- Holds the upper contact of an outdoor drop-out fuse on its insulator, and takes the line cable.
- Datum: middle of the insulator's end face; x outward from the fuse, z up. The face looks 45° up and outward and has two M8 holes, 34 mm either side of the datum along the slope.
- A 3 mm copper strap covers the arm's outer side, under all contacts.
- Spring contact and hood: two M8 bolts at z 72.4 and 94.4, on a vertical face at x −26.6.
- Contact jaws: two M5 screws at x −66.1, y ±7, on a level face at z 130.4.
- Steel guide plate, 32 mm wide at its foot: stands at z 127.4, from x −83.6 to −79.6. A 7 mm guide rod runs across at x −104.1, z 124.4.
- Cable lug: two M8 at 30 mm.
- Loads: 120 N outward at z 179; cable 250 N outward; stick 200 N downward on the guide plate.
- Coastal weather; 3,000 a year.

One bent bar reaches every mounting face: a level shelf for jaws and guides, an upright for the spring contact, a slope on the insulator and a drooping pad for the lug. It is laser cut from 6 mm S355 and bent. The guides are welded to it before galvanising.

The contact force bends it most. At the upper insulator bolt, 120 N × 155 mm = 18.6 Nm acts on 41 × 6 mm beside the hole, or 76 MPa. Stiffness matters more, since a yielding arm lets the contact back away. At the cap it gives less than 1 mm; a 4 mm bar would give 3.4 times as much.

The two lower bends have an inner radius of 9 mm, so that the 3 mm copper nested in them still gets 6 mm, twice its thickness. The shelf's bend is 18 mm inside and leaves the upper hood bolt's washer on flat steel.

The shelf ends at x −100.6, where the guide rod lies against its end face.

CAD program (CadQuery, mm):

```python
"""Latch arm."""

from math import cos, radians, sin, tan
import cadquery as cq

LEAN, CROSS_Z, SEAT = 45, 41, 68  # the insulators' axes cross at CROSS_Z; the seats lie SEAT along them
M5_HOLE = 5.5
M8_HOLE = 9
POST_L = 548
HEAD_PITCH = 68
BAR_W, ARM_T, ARM_R, ARM_X = 50, 6, 9, 400
ARM_SLOPE, PAD_L, PAD_DROOP, PAD_HOLES = 48, 81, 20, (15, 45)  # two M8 studs for a cable lug
SHELF_Z = 598
SHELF_R = 18
SHELF_END = 335
HOOD_BOLT_Z = (549, 571)
TOP_X, TOP_Z = (SEAT + POST_L) * sin(radians(LEAN)), CROSS_Z + (SEAT + POST_L) * cos(radians(LEAN))
JAW_X = -369.5
JAW_SCREW_Y = 7


def polar(r, angle, about=(0, 0)):
    return about[0] + r * cos(radians(angle)), about[1] + r * sin(radians(angle))


def beside(line, distance):
    """The polyline that runs at this distance on the left of line."""
    runs = [(cq.Vector(*b) - cq.Vector(*a)).normalized() for a, b in zip(line, line[1:])]
    left = [cq.Vector(-run.y, run.x) for run in runs]
    points = [cq.Vector(*p) + (a + b) * (distance / (1 + a.dot(b))) for p, a, b in zip(line, left[:1] + left, left + left[-1:])]
    return [(p.x, p.y) for p in points]


def facing(x, z, angle):
    """A workplane whose normal points at this angle from +x toward +z."""
    a = radians(angle)
    return cq.Workplane(cq.Plane(origin=(x, 0, z), xDir=(sin(a), 0, -cos(a)), normal=(cos(a), 0, sin(a))))


UPRIGHT = ARM_X - TOP_X
ELBOW, WRIST = (UPRIGHT, -UPRIGHT * tan(radians(LEAN))), polar(ARM_SLOPE, -LEAN)
PAD_END = polar(PAD_L, -PAD_DROOP, WRIST)

near = [(SHELF_END - TOP_X, SHELF_Z - TOP_Z), (UPRIGHT, SHELF_Z - TOP_Z), ELBOW, WRIST, PAD_END]
far = beside(near, ARM_T)

arm = cq.Workplane("XZ").polyline(near + far[::-1]).close().extrude(BAR_W / 2, both=True)

# the bends: the shelf turns away from the far side, the elbow and the wrist toward it
bends = list(zip(near[1:4], (SHELF_R, ARM_R + ARM_T, ARM_R + ARM_T)))
bends += zip(far[1:4], (SHELF_R + ARM_T, ARM_R, ARM_R))
for (x, z), r in bends:
    arm = arm.edges(cq.selectors.NearestToPointSelector((x, 0, z))).fillet(r)

# the corners of the pad
arm = arm.edges().filter(lambda e: e.Center().x > PAD_END[0] - 1 and e.Length() < 2 * ARM_T).fillet(6)

flange_bolts = facing(0, 0, 90 - LEAN).pushPoints([(s * HEAD_PITCH / 2, 0) for s in (-1, 1)])
pad_bolts = facing(*PAD_END, 90 - PAD_DROOP).pushPoints([(-s, 0) for s in PAD_HOLES])
hood_bolts = cq.Workplane("YZ", origin=(UPRIGHT, 0, -TOP_Z)).pushPoints([(0, z) for z in HOOD_BOLT_Z])
jaw_screws = cq.Workplane("XY", origin=(-JAW_X - TOP_X, 0, SHELF_Z - TOP_Z)).pushPoints([(0, s * JAW_SCREW_Y) for s in (-1, 1)])

for places, d in ((flange_bolts, M8_HOLE), (pad_bolts, M8_HOLE), (hood_bolts, M8_HOLE), (jaw_screws, M5_HOLE)):
    arm = arm.cut(places.circle(d / 2).extrude(2 * ARM_T))

result = arm
```
